- Two parallel slide tubes must stay at their distance when one is knocked; this part ties them together.
- Tube axes: 19.5 mm apart.
- Each tube carries a curved brass flange, 0.8 mm thick, facing the other. The flanges' outer faces have a radius of 7.6 mm about their tube's axis, so 4.3 mm is left between them.
- The flanges are soft-soldered to the tubes later; the joints to this part must survive that heat.
- Load: 25 N along one tube, passed to the other.
- Fingers and polishing cloths pass over it.
- 3,000 a year, two per horn.

The gap is only 4.3 mm, so the part is a short ball, 5.3 mm across, turned from 6 mm bar in free-cutting brass C360. A ball has no edges to catch skin or cloth, and it is thickest in the middle.

Both ends are milled hollow to a radius of 7.65 mm, so they sit on the flanges with 0.05 mm for filler. The length between the seats is 4.2 mm. Silver braze holds the flanges, because it stays solid when they are soft-soldered to the tubes.

Each seat is about 3.23 mm along the tubes and 2.85 mm across them, with a section modulus of π × 2.85 × 3.23² / 32 = 2.9 mm³. With both ends held, a 25 N push gives 25 × 4.2 / 2 = 52.5 N mm, and 52.5 / 2.9 = 18 MPa, well within brass and braze.

CAD program (FreeCAD, mm):

```python
"""Stay."""

import FreeCAD as App
import Part
from FreeCAD import Vector

GAP = 0.05
OUTER_D = 13.5  # the nearest stock tube
LEGS = 19.5
FLANGE_T = 0.8

# The stay spans the gap between the flanges on the two slide tubes.
span = LEGS - OUTER_D - 2 * (GAP + FLANGE_T)
seat_r = OUTER_D / 2 + GAP + FLANGE_T

ball = Part.makeSphere(span / 2 + 0.5, Vector(0, 0, span / 2))

# The tubes run along X, one below the ball and one above it.
# Opposite directions keep both seam lines away from the ball.
tubes = [
    Part.makeCylinder(seat_r + GAP, 60, Vector(30, 0, -seat_r), Vector(-1, 0, 0)),
    Part.makeCylinder(seat_r + GAP, 60, Vector(-30, 0, span + seat_r), Vector(1, 0, 0)),
]

result = ball.cut(tubes)
Part.show(result)
```
